Our server covers carry a round company badge on the front, where people brush past it and a cabinet door closes over it.

- It sits on a painted steel sheet, 1 mm thick, with two holes of 2.4 mm, 10 mm apart on a level line. The badge is centred between them and must not turn.
- The sheet round the holes is plain over a circle of about 20 mm; beyond it air slots begin.
- The door leaves 5 mm in front of the sheet. Behind the sheet there are more than 20 mm free.
- It should look like bright metal, with no edge that catches a sleeve.
- One per cover, 20,000 a year; tooling without side cores.

ABS takes chrome plating well, so the badge is a small moulding with about 20 µm of copper, nickel and chrome, which gives the metal look.

It is a disc of 18 mm, just inside the plain circle. The rim is 1 mm high, and a low dome rises from it to 1.8 mm in the middle. That leaves over 3 mm to the door. Left sharp, the edge between rim and dome is a corner of about 100°, 1 mm off the sheet, and a sleeve can catch on it, so it is rounded to 0.5 mm.

Two pegs of 2 mm, 10 mm apart, enter the sheet's holes and stop the badge turning. With the plating they still have almost 0.2 mm a side. They are 2 mm long and pass through the sheet. The flat back between and around them takes the adhesive that holds the badge on.

Dome and pegs both lie along the mould's opening: the dome in one half, the pegs in the other. No side core is needed, and the parting line falls at the back edge.

The model, in FreeCAD:

```python
"""Badge, drawn face down: its back lies on z = 0, the dome points to -z and the pegs to +z."""

from math import asin, cos, radians, sin, tan
import FreeCAD as App
import Part
from FreeCAD import Vector

DRAFT = 1
BADGE_D = 18
BADGE_RIM = 1
BADGE_H = 1.8
BADGE_EDGE_R = 0.5  # a sleeve slides over it
PEG_D = 2
PEG_L = 2
PEG_PITCH = 10
SLOPE = tan(radians(DRAFT))

edge = Vector(BADGE_D / 2 - BADGE_RIM * SLOPE, 0, -BADGE_RIM)

# domed face: an arc centred on the axis, level at its lowest point
dome_h = BADGE_H - BADGE_RIM
dome_r = (edge.x**2 + dome_h**2) / (2 * dome_h)
half = asin(edge.x / dome_r) / 2
dome_mid = Vector(dome_r * sin(half), 0, -BADGE_H + dome_r * (1 - cos(half)))

bottom = Vector(0, 0, -BADGE_H)
back = Vector(0, 0, 0)
back_edge = Vector(BADGE_D / 2, 0, 0)
profile = Part.Wire([
    Part.LineSegment(bottom, back).toShape(),
    Part.LineSegment(back, back_edge).toShape(),
    Part.LineSegment(back_edge, edge).toShape(),
    Part.Arc(edge, dome_mid, bottom).toShape(),
])
badge = Part.Face(profile).revolve(Vector(0, 0, 0), Vector(0, 0, 1), 360)

# the circle where rim and dome meet
rim_edges = [
    e for e in badge.Edges
    if all(abs(v.Z + BADGE_RIM) < 1e-6 for v in e.Vertexes)
]
badge = badge.makeFillet(BADGE_EDGE_R, rim_edges)

pegs = [
    Part.makeCylinder(PEG_D / 2, PEG_L, Vector(x, 0, 0))
    for x in (-PEG_PITCH / 2, PEG_PITCH / 2)
]

result = badge.fuse(pegs)
Part.show(result)
```
